This file folds into a side pocket of a pocket multitool. It must work soft metal and also hardened steel, and cut on the push. Datum: its pivot, x toward the pliers' nose, y toward the handle's back; the shut file points to −x.

- Pivot pin: 3.96 mm.
- Pocket: 2.7 mm wide, with a 0.2 mm washer on each side of the tang, closed at x = −82.
- Floor: a steel flange at y = −6.9, 1.2 mm thick, bent out of the inner wall with an inside radius of 1.8 mm. Its end at x = 5.8 stops the file after 180 degrees.
- Lock: a leaf in the inner wall. With the file open, its end stands 4.3 mm behind the pivot, spans y = 1.1 to 3.1, leans 8 degrees and must enter 0.85 mm.
- Detent: a pip on the leaf, 2.3 mm wide and 0.4 mm high, at (−8, 1.05).
- A fingernail reaches in between x = −72 and −82.

Load: 50 N at the tip. Rain and sweat. 150,000 a year.

Hardened steel would blunt any steel tooth, so I split the work: one face and the spine are cut with teeth, and the plain face is plated with diamond grit. The body is 420 stainless, blanked from sheet and hardened to 55 HRC after the face is milled.

The washers leave 2.3 mm for the tang. From x = −12 outward the blade is ground to 1.9 mm, which keeps the working faces 0.4 mm clear of the pocket's sides. The face has two crossing cuts, at 20 and 35 degrees, with pitches of 1.05 and 2.4 mm. The spine has 50 teeth at 1 mm. The steep side of each tooth looks toward the tip.

At the tang, a shoulder meets the flange's end with 50 × 79.5 / 7.2 = 550 N when the plain edge is pressed. Work with the toothed spine turns the file toward shut instead, and the leaf must hold it. Its thrust passes 2.7 mm from the pivot, so it takes 50 × 79.5 / 2.7 = 1470 N. An 8 degree ramp on the heel lets the leaf wedge. The dimple sits 0.08 mm off the pip's centre and so draws the file onto its kick. A hook at the tip takes the fingernail.

The model, in FreeCAD:

```python
"""File."""

from math import radians, sin, tan

import FreeCAD as App
import Part
from FreeCAD import Vector

HALF_SPAN = 8.1
PIVOT_D = 4
FRAME_T = 1.2
BLADE_T = 2.3
SHOULDER_X = 5.8
FLOOR_Y = FRAME_T - HALF_SPAN
HEEL_D = 4.3
HEEL_TILT = 8
HEEL_RAMP = 8
LOCK_UP = 0.85
PIP_AT = (-8, 1.05)
PIP_D = 2.3
DETENT_BIAS = 0.08
DIMPLE_DEPTH = 0.5
DIMPLE_AT = (PIP_AT[0], PIP_AT[1] + DETENT_BIAS)  # off centre, so that the pip's flank draws the blade onto its kick
BLADE_TANG_R = 5.7
KICK = [(-8.3, FLOOR_Y, 0.5), (-5.5, FLOOR_Y, 1), (-2, -5)]  # lies on the flange when shut
KICK_EDGE, KICK_GRIND = [(-10.5, FLOOR_Y), (-2.5, FLOOR_Y)], (-0.45, 52)  # chamfered to clear the flange's bend and to take the pip on
NOTCH_Y = 5.3
SAW_SPINE, SAW_PLUNGE_X = [(-SHOULDER_X, 7.8, 0.2), (-77, 6.3, 1.2)], -12
NAIL_HOOK = [(-77, 4.4, 0.4), (-75.8, 3.9, 0.6), (-76.2, 2.6, 0.6), (-78.3, 2.6, 1), (-79.5, -1.5, 0.5)]
SAW_T = 1.9
SAW_FROM = (-14, -5.6)
FILE_FROM, FILE_RELIEF, FILE_DEPTH = -24, 22, 0.38  # the steep face of each tooth looks toward the tip, so that it cuts on the push
FILE_CUTS, SPINE_PITCH, SPINE_TEETH = ((20, 1.05, 46), (-35, 2.4, 20)), 1, 50  # slant, pitch and count of the face's two cuts


def placement(position, axis, angle):
    return App.Placement(position, App.Rotation(axis, angle))


def outline(corners):
    """A face through the corners of an outline."""
    points = [Vector(c[0], c[1], 0) for c in corners]
    bends = []
    for i, corner in enumerate(corners):
        point = points[i]
        if len(corner) < 3:
            bends.append([point])
            continue
        radius = corner[2]
        back = (points[i - 1] - point).normalize()
        ahead = (points[(i + 1) % len(points)] - point).normalize()
        half = back.getAngle(ahead) / 2
        start = point + back * (radius / tan(half))
        middle = point + (back + ahead).normalize() * (radius / sin(half) - radius)
        end = point + ahead * (radius / tan(half))
        bends.append([start, middle, end])
    edges = []
    for i, bend in enumerate(bends):
        edges.append(Part.LineSegment(bends[i - 1][-1], bend[0]).toShape())
        if len(bend) == 3:
            edges.append(Part.Arc(*bend).toShape())
    return Part.Face(Part.Wire(edges))


def blade_blank(corners):
    """A round for the leaf to ride on, a shoulder and a kick."""
    profile = outline([(0, 0), (0, BLADE_TANG_R), (-SHOULDER_X, NOTCH_Y, 0.5), *corners, *KICK])
    base = Vector(0, 0, -BLADE_T / 2)
    profile.translate(base)
    body = profile.extrude(Vector(0, 0, BLADE_T))
    return Part.makeCylinder(BLADE_TANG_R, BLADE_T, base).fuse(body).removeSplitter()


def heel_ramp():
    """What lies behind the flat, sloping heel."""
    ramp = Part.makeBox(20, 20, 5, Vector(-10, -10, 0))
    ramp.Placement = placement(Vector(0, 0, 0), Vector(0, 0, 1), HEEL_TILT) * placement(
        Vector(HEEL_D, 0, BLADE_T / 2 - LOCK_UP), Vector(0, 1, 0), 90 - HEEL_RAMP
    )
    return ramp


def kick_bevel():
    """What is ground off along the kick's edge."""
    (x0, y), (x1, _) = KICK_EDGE
    z, slope = KICK_GRIND[0], tan(radians(KICK_GRIND[1]))
    top = BLADE_T / 2 + 1
    corners = [(y - 1, z - slope), (y + (top - z) / slope, top), (y + (top - z) / slope, top + 1), (y - 1, top + 1)]
    points = [Vector(x0, *c) for c in corners]
    return Part.Face(Part.makePolygon([*points, points[0]])).extrude(Vector(x1 - x0, 0, 0))


def long_blade(blank):
    pivot = Part.makeCylinder(PIVOT_D / 2, BLADE_T, Vector(0, 0, -BLADE_T / 2))
    dimple = Part.makeCylinder(PIP_D / 2, DIMPLE_DEPTH, Vector(*DIMPLE_AT, BLADE_T / 2 - DIMPLE_DEPTH))
    return blank.cut(heel_ramp()).cut(pivot).cut(dimple).cut(kick_bevel())


def thinned(blank):
    """The file is ground thinner than its tang."""
    blade = long_blade(blank)
    for side in (1, -1):
        blade = blade.cut(Part.makeBox(80, 30, 1, Vector(SAW_PLUNGE_X - 80, -15, side * (SAW_T + 1) / 2 - 0.5)))
    return blade.removeSplitter()


def file_cuts():
    """For each row of teeth: the root of its first groove, with Y along it and Z square to its relief; the step to the next, and the count."""
    root = placement(Vector(0, 0, -FILE_DEPTH), Vector(0, 1, 0), FILE_RELIEF)
    rows = []
    for slant, pitch, count in FILE_CUTS:
        face = placement(Vector(FILE_FROM, 0, -SAW_T / 2), Vector(1, 0, 0), 180) * placement(
            Vector(0, 0, 0), Vector(0, 0, 1), -slant
        )
        rows.append((face * root, Vector(-pitch, 0, 0), count))
    shoulder, tip = [Vector(x, y, 0) for x, y, _ in SAW_SPINE]
    along = (tip - shoulder).normalize()
    start = shoulder + along * (-SHOULDER_X - FILE_FROM)
    normal = along.cross(Vector(0, 0, 1))
    spine = App.Placement(start, App.Rotation(along * -1, Vector(0, 0, -1), normal, "ZXY"))
    rows.append((spine * root, along * SPINE_PITCH, SPINE_TEETH))
    return rows


file = thinned(blade_blank([*SAW_SPINE, *NAIL_HOOK, SAW_FROM, (SAW_FROM[0] + 4, SAW_FROM[1])]))
cutter = Part.makeBox(1.5, 24, 1, Vector(-1.5, -12, 0))
for groove, step, count in file_cuts():
    grooves = []
    for k in range(count):
        tooth = cutter.copy()
        tooth.Placement = App.Placement(step * k, App.Rotation()) * groove
        grooves.append(tooth)
    file = file.cut(grooves).removeSplitter()

result = file
Part.show(result)
```
